- One part for two places on a robot, both between the inboard faces of square aluminium posts, 484.6 mm apart. It is never taken out. Two a year.
- Place 1, axis 1,195 mm above the floor: balls pass over it, and an air cylinder hangs from a 25 mm wide bracket under its middle. The cylinder pulls down with 115 N and pushes up with 137 N.
- Place 2, axis 62 mm above the floor: the rear stop of a 5.9 kg battery. A hard knock at 5 g presses about 290 N against its middle.
- Room at place 1: a nut's flange reaches up to 1,179 mm on each post. At place 2, flanges leave 37 to 99 mm free.
- Posts are 25.4 mm wide.
- Mass is tight; indoor use.

The loads are vertical in one place and horizontal in the other, so a square section, equally stiff both ways, suits both. I use 25.4 mm tube with 1.6 mm walls in 6061-T6. It matches the posts' width and gives the bracket a flat underside.

The battery's knock is the worse case: 290 x 484.6/4 = 35,100 N mm on 1,137 mm³, or 31 MPa. The cylinder's 137 N gives 15 MPa. At 1,195 mm the tube's underside is at 1,182 mm, 3 mm clear of the nuts' flanges. The weld under the tube lies in that gap, so its leg there may be 2.5 mm at most.

It is sawn square to 484.6 mm, so that its ends meet the posts' faces for welding. That closes both ends, and trapped hot air would blow through the last of the seam. One 4.9 mm hole, drilled through a single wall a quarter of the way along, lets it out.

CAD program (build123d, mm):

```python
"""Crest tube, for both places. It is drawn on end: z runs along it from its middle, and -y, the vent's side, faces down on the robot."""

import math
from collections import namedtuple
from build123d import *

Bore = namedtuple("Bore", "at along d depth tap thread sink", defaults=(0, 0, 0))  # a drilled hole; tap and thread: size and length; sink: a 90 degree countersink
TUBE, WALL = 25.4, 1.6
RIVET_HOLE = 4.9
POST_Y = 255
POST_IN = POST_Y - TUBE / 2


def tan(a): return math.tan(math.radians(a))


def drill(bores):
    """Cuts holes into the piece that is being built; a blind tapped hole ends in the drill's point."""
    cutters = []
    for b in bores:
        mouth = [(b.sink / 2, 0), (b.d / 2, (b.sink - b.d) / 2)] if b.sink else [(b.d / 2, 0)]
        wall = [(b.tap / 2, 0), (b.tap / 2, b.thread)] if b.tap else [*mouth, (b.d / 2, b.depth)]
        floor = [(b.d / 2, b.thread), (b.d / 2, b.depth), (0, b.depth + b.d / 2 / tan(59))] if b.tap and b.depth > b.thread else [(0, b.depth)]
        section = Face(Wire.make_polygon([(r, 0, z) for r, z in [(0, 0), *wall, *floor]]))
        cutters.append(Solid.revolve(section, 360, Axis.Z).moved(Location(Plane(b.at, z_dir=b.along))))
    if cutters:
        add(cutters, mode=Mode.SUBTRACT)


def in_wall(z, d, way=(0, 1, 0), size=TUBE):
    return Bore(tuple(Vector(way) * size / 2 + Vector(0, 0, z)), tuple(-Vector(way)), d, WALL + 2)


def square_tube(z0, z1, bores=(), size=TUBE):
    with BuildPart() as tube:
        with BuildSketch(Plane.XY.offset(z0)):
            Rectangle(size, size)
            Rectangle(size - 2 * WALL, size - 2 * WALL, mode=Mode.SUBTRACT)
        extrude(amount=z1 - z0)
        drill(bores)
    return tube.part


CREST_TUBE = (-POST_IN, POST_IN, [in_wall(POST_IN / 2, RIVET_HOLE, (0, -1, 0))])  # a vent for welding

result = square_tube(*CREST_TUBE)
```
